The pivot of a robot's ankle. The joint is set by hand and must then keep its angle by friction.

- Datum: the middle of the leg, on the ankle's axis.
- Fork: two metal walls, each 2 mm thick, with outer faces at ±15 and 10 mm holes.
- Between them, the foot's tongue: 24.4 wide, bore 10.3. A 1 mm rubber washer lies on each side of it and should end up squeezed to about 0.8.
- The leg's skin lies outside the fork. An M5 x 25 screw enters from each side, its head seated at ±32, and draws skin and fork together onto the tongue.
- Load: 100 N across the pin, if someone steps on the foot.
- Indoors, spilled drinks, no lubrication.
- 60 a year.

The pin must carry the foot without stopping the screws from squeezing the rubber. So it is 29.4 mm long, 0.6 less than the fork is wide. The screws then pull on the walls. The one tightened first may draw its end of the pin against the skin, but the other end then still lies 0.6 mm inside the fork, so the pin doesn't stop the squeeze.

It is turned from 303 stainless, which cuts and taps well and does not rust without grease. At 9.95 mm it slides into the fork's 10 mm holes by hand, helped by a 0.5 mm chamfer at each end.

One 4.2 mm hole runs right through, and both ends are tapped M5, 12 mm deep. Two blind tap holes would each be 14.4 mm deep and leave only 0.6 mm between them, which the drill's point, about 1.3 mm long, would break through. A screw seated at 32 mm reaches 7.7 mm into the pin, so it cannot bottom before it has set the squeeze.

The load is small: 100 N in double shear on a ring of 58 mm² is under 1 MPa. The diameter therefore comes from the fork's holes, and it leaves about 2.5 mm of wall round the thread.

CAD program (OpenSCAD, mm):

```openscad
// Ankle pin.

$fn = 96;

eps = 0.01;
lead = 0.5;  // lead-in chamfer

shank_link_w = 30;
pin = 10;
ankle_pin_l = shank_link_w - 0.6;  // short, so that its screws set the squeeze
pin_d = pin - 0.05;

tap = 5;
tap_drill = 4.2;
tap_depth = 12;

// Half the section of the pin, with its ends chamfered.
module half_section(d, length, chamfer) {
    r = d / 2;
    h = length / 2;
    polygon([
        [0, -h],
        [r - chamfer, -h],
        [r, -h + chamfer],
        [r, h - chamfer],
        [r - chamfer, h],
        [0, h]
    ]);
}

difference() {
    rotate_extrude() half_section(pin_d, ankle_pin_l, lead);

    // the tap holes meet in the middle: one hole right through
    cylinder(d = tap_drill, h = ankle_pin_l + 2 * eps, center = true);

    // the pin's two ends, at the thread's major diameter
    for (side = [0, 1])
        mirror([0, 0, side])
            translate([0, 0, ankle_pin_l / 2 - tap_depth])
                cylinder(d = tap, h = tap_depth + eps);
}
```
